- Closes the open end of a hollow aluminium robot arm; both ends take the same piece, so 4,000 are needed a year.
- The arm's end face is 116 mm wide and 69 mm high, with its top corners cut back 12 mm across and 9 mm down. The lower corners have a radius of 5 mm; each cut is rounded to 9 mm at its lower end and 12 mm at its upper.
- Measured from the middle of the lower edge, the hollow is 100 mm wide and runs from 15 to 55 mm up.
- M3 threads in the end face: 52 mm to each side, at 6 and 57 mm up.
- One end face lies 61 mm behind the arm's swing axis. A cable hose stands 97 mm from that axis, and the arm sweeps past it.
- No load beyond knocks by hand. Screw heads should not stand out.

Four thousand light covers a year, with a rounded outside and sunk screws, suit a two-plate mould and ABS.

The cap follows the arm's outline and stands out 10 mm. Its outer edge is bevelled and blended, which brings the swept corner in to 88 mm from the axis and leaves 9 mm to the hose. The side walls are 2.2 mm, the face is 2.5 mm and the walls of the screws' wells are about 1.4 mm.

Each M3 head sits in a 6 mm well with a 2.2 mm floor, so the screws clamp close to the arm's face. The wells' walls run out into the cap's corners.

Thin ribs, 1.1 mm at the tip, reach 3 mm into the hollow with about 0.3 mm clearance on each side. They locate the cap while the screws are started. The face has a shallow oval dish, 0.8 mm deep.

CAD program (CadQuery, mm):

```python
"""End cap. Origin at the middle of the lower edge of the arm's end face; y is up, and z points out of the arm."""

import math
import cadquery as cq

CLEAR = {3: 3.4, 4: 4.5, 5: 5.5, 6: 6.6, 10: 11}


def both_hands(points):
    return [(side * x, y) for x, y in points for side in (-1, 1)]


BEAM_HALF = 58
BEAM_HIGH = 69
BEAM_CHAMFER, BEAM_CORNER = (12, 9), 5
BEAM_ROOM = [(50, 15, 4), (50, 55, 10)]
CAP_SCREWS = both_hands([(52, 6), (52, 57)])
CAP_DEEP, CAP_FLANK, CAP_BEVEL, CAP_BLEND, CAP_WALL = 10, 6, 6, 4, 2.2
CAP_DISH, DISH_SLOPE, DISH_DEEP = (42, 18), 6, 0.8  # half axes of the oval, and the width of its slope
POCKET_D, POCKET_WALL = 6, 1.8


def outline(points):
    """A wire through corners (x, y, radius)."""
    face = cq.Face.makeFromWires(cq.Wire.makePolygon([(x, y, 0) for x, y, _ in points], close=True))
    for x, y, radius in points:
        corner = min(face.Vertices(), key=lambda v: math.dist(v.toTuple(), (x, y, 0)))
        face = face.fillet2D(radius, [corner])
    return face.outerWire()


def symmetric(half):
    """The corners of a right half, followed by those of the left."""
    return half + [(-x, *rest) for x, *rest in reversed(half)]


def slope(degrees):
    return math.tan(math.radians(degrees))


def beam_outline(inset=0):
    half, top, (run, rise) = BEAM_HALF - inset, BEAM_HIGH - inset, BEAM_CHAMFER
    return outline(symmetric([
        (half, inset, max(BEAM_CORNER - inset, 1.5)),
        (half, top - rise + inset / 2, max(9 - inset, 2)),
        (half - run + inset * 2 / 3, top, max(12 - inset, 2)),
    ]))


def beam_loft(sections, blend):
    """A ruled body through outlines (z, inset), blended around every level above the first."""
    wires = [beam_outline(inset).moved(cq.Location((0, 0, z))) for z, inset in sections]
    return (
        cq.Workplane(obj=cq.Solid.makeLoft(wires, True))
        .edges()
        .filter(lambda e: e.Center().z > 1 and abs(e.startPoint().z - e.endPoint().z) < 1e-4)
        .fillet(blend)
    )


def pocket(floor, top):
    """The well of a sunk M3 screw in a moulding."""
    radius, height = POCKET_D / 2, top - floor
    return cq.Solid.makeCone(radius, radius + height * slope(0.6), height, cq.Vector(0, 0, floor))


def cap_dish(face):
    return (
        cq.Workplane("XY", origin=(0, BEAM_HIGH / 2 - 1, face - DISH_DEEP))
        .ellipse(CAP_DISH[0] - DISH_SLOPE, CAP_DISH[1] - DISH_SLOPE)
        .workplane(offset=DISH_DEEP)
        .ellipse(*CAP_DISH)
        .loft()
    )


def cap_skin():
    """The outside of the end cap, with what the cavity's steel sinks into it."""
    skin = beam_loft([(0, 0), (CAP_FLANK, 0.8), (CAP_DEEP, CAP_BEVEL)], CAP_BLEND).cut(cap_dish(CAP_DEEP))
    well = pocket(CAP_WALL, CAP_DEEP + 1)
    for x, y in CAP_SCREWS:
        skin = skin.cut(cq.Workplane(obj=well.moved(cq.Location((x, y, 0)))))
    return skin.cut(cq.Workplane("XY").pushPoints(CAP_SCREWS).circle(CLEAR[3] / 2).extrude(CAP_WALL))


def cap_room():
    roof = CAP_DEEP - CAP_WALL - 0.3
    room = beam_loft(
        [(0, CAP_WALL), (CAP_FLANK - 1, CAP_WALL + 0.7), (roof, CAP_BEVEL + 0.6)],
        CAP_BLEND - CAP_WALL,
    ).cut(cap_dish(roof))
    width, flare = POCKET_D + 2 * POCKET_WALL - 0.8, 2 * CAP_DEEP * slope(1)
    for x, y in CAP_SCREWS:
        outward = (math.copysign(1, x), math.copysign(1, y - BEAM_HIGH / 2), 0)
        room = room.cut(
            cq.Workplane(cq.Plane((x, y, 0), outward, (0, 0, 1)))
            .center(5, 0)
            .slot2D(10 + width, width)
            .workplane(offset=CAP_DEEP)
            .slot2D(10 + width + flare, width + flare)
            .loft()
        )
    return room


def cap_ribs():  # they stand into the arm's hollow and locate the cap
    (half, low, _), (_, high, _) = BEAM_ROOM
    height = CAP_DEEP + 1.5
    flare = 2 * height * slope(0.8)

    def rib(x, length, width):
        return (
            cq.Workplane("XY", origin=(x, (low + high) / 2, -3))
            .rect(length, width)
            .workplane(offset=height)
            .rect(length + flare, width + flare)
            .loft()
        )

    ribs = rib(0, 2 * half - 0.7, 1.1)
    for x in (-25, 25):
        ribs = ribs.union(rib(x, 1.1, high - low - 0.7))
    return ribs


result = cap_skin().cut(cap_room()).union(cap_ribs())
```
